A flat steering link on a leg cradle pivots beside an 18 mm steel tube with a 2 mm wall, and needs a threaded seat there, 2,000 a year. The seat starts from a 9 mm hole in the tube's wall and must end in a flat face 16 mm off the tube's surface, where an M6 × 12 screw clamps a flanged sleeve, 9 mm in diameter and 5.4 mm long in all, on which the link's 4 mm thick eye turns. If the machine runs onto its end stop, the link pulls sideways with 640 N.

This is a round boss turned from S235 bar, which welds to the tube and plates with it. An 8.9 mm spigot, 1.5 mm long, drops into the tube's hole and places the boss without a fixture pin; it stays inside the 2 mm wall.

The body is 12 mm across. That is wider than the link's 9 mm eye, so the face also keeps the link from sliding inward. The pull acts in the middle of the link, about 18.2 mm from the tube: 640 × 18.2 = 11.6 N m. With the M6 hole through it the section has 159 mm³, which gives 73 MPa.

The hole runs right through, so chips and plating fluid can leave. The screw enters by 6.6 mm, more than its diameter. I tap the thread after welding, as heat and spatter would spoil it.

CAD program (FreeCAD, mm):

```python
"""Long boss."""

import FreeCAD as App
import Part
from FreeCAD import Vector

BOSS_D = 12
BOSS_LONG = 16
BOSS_SPIGOT = 9
SPIGOT_L = 1.5


def turned(*profile):
    """A solid of revolution about Z from (radius, z) corners."""
    points = [Vector(r, 0, z) for r, z in profile]
    section = Part.Face(Part.makePolygon(points + points[:1]))
    return section.revolve(Vector(0, 0, 0), Vector(0, 0, 1), 360)


def boss_profile(height):
    spigot, r = BOSS_SPIGOT / 2 - 0.05, BOSS_D / 2
    return [(3, -SPIGOT_L), (spigot - 0.3, -SPIGOT_L), (spigot, 0.3 - SPIGOT_L), (spigot, 0), (r, 0), (r, height - 0.4), (r - 0.4, height), (3, height)]


result = turned(*boss_profile(BOSS_LONG))
Part.show(result)
```
